- Holds a stretched loudspeaker film flat, and spaces it from a plate of magnets.
- Datum: the panel's centre; x right, y up. The panel is 108 x 78 mm with 12 mm corners.
- Film: bonded on one face while stretched. It moves 0.5 mm each way and should keep at least 1.5 mm from the magnets at rest.
- Magnet plate: on the other face. Its bars fill 75 x 56 mm and stand 2.5 mm into the frame.
- M3 screws pass at x ±48, y ±32 and x ±48, y 0; 3 mm guide pins at x 6.35, y ±35.
- Two solder terminals, 3 mm across, at x -49, y ±25 need solid backing.
- Air must reach the space inside, and rainwater must run out below.
- 100 a year, -20 to 55 °C.

The film's distance to the magnets sets the loudspeaker's force, so the frame is cut from aluminium plate, whose thickness is the spacer. At 5 mm it leaves 2.5 mm to the bars, and 2 mm at full stroke.

The laser cuts the outline and an opening of 88 x 62 mm. The border is 10 mm wide at the ends and 8 mm above and below, which gives the film its bond and backs both terminals. The screw holes are 3.4 mm and stay 2.3 mm clear of the opening. The pin holes are 3.2 mm, to slide on easily.

Seven 3 mm holes are drilled through the upper border and seven through the lower, at 12.7 mm pitch. The upper ones let air in and the lower ones drain the opening. Each has 1 mm of metal on either side, and the pins pass midway between two of them.

The part in FreeCAD (millimetres):

```python
"""Front frame. The stretched film is bonded on it; it backs the terminals while their wires are soldered."""

import FreeCAD as App
import Part
from FreeCAD import Vector

M3_CLEAR = 3.4
PANEL_W = 108
PANEL_H = 78
PANEL_R = 12
FRAME_T = 5
VENT_D, VENT_PITCH, VENT_COUNT = 3, 12.7, 7
OPENING = (88, 62, 3)
CORNER_SCREWS = [(x, y) for x in (-48, 48) for y in (-32, 32)]
DRAW_SCREWS = [(x, 0) for x in (-48, 48)]
DOWELS = [(VENT_PITCH / 2, y) for y in (-35, 35)]
DOWEL_GUIDE = 3.2
TO_FRONT = Vector(0, 1, 0)


def pegs(points, d, length, way=Vector(0, 0, 1)):
    """Cylinders that start at the points and run along +z, or along way."""
    return [Part.makeCylinder(d / 2, length, Vector(*p), way) for p in points]


def on(points, z):
    return [(x, y, z) for x, y in points]


def plate(size, z0, z1):
    """A plate of width, length and corner radius."""
    width, length, radius = size
    box = Part.makeBox(width, length, z1 - z0, Vector(-width / 2, -length / 2, z0))
    corners = [e for e in box.Edges if abs(e.CenterOfMass.z - (z0 + z1) / 2) < 1e-6]
    return box.makeFillet(radius, corners)


PANEL = (PANEL_W, PANEL_H, PANEL_R)
VENT_XS = [(k - (VENT_COUNT - 1) / 2) * VENT_PITCH for k in range(VENT_COUNT)]


def panel_layer(thickness, draw_hole=M3_CLEAR, dowel_hole=DOWEL_GUIDE):
    """One layer of the stack, with the holes that all of them share."""
    layer = plate(PANEL, 0, thickness)
    for points, d in ((CORNER_SCREWS, M3_CLEAR), (DRAW_SCREWS, draw_hole), (DOWELS, dowel_hole)):
        layer = layer.cut(pegs(on(points, 0), d, thickness))
    return layer


def frame_opening(frame):
    """Vented above, through holes that a cloth glued inside the opening will cover; the holes below drain the opening at its lowest edge."""
    frame = frame.cut(plate(OPENING, 0, FRAME_T))
    return frame.cut(pegs([(x, -PANEL_H / 2, FRAME_T / 2) for x in VENT_XS], VENT_D, PANEL_H, TO_FRONT))


frame = panel_layer(FRAME_T)
frame = frame_opening(frame)

result = frame
Part.show(result)
```
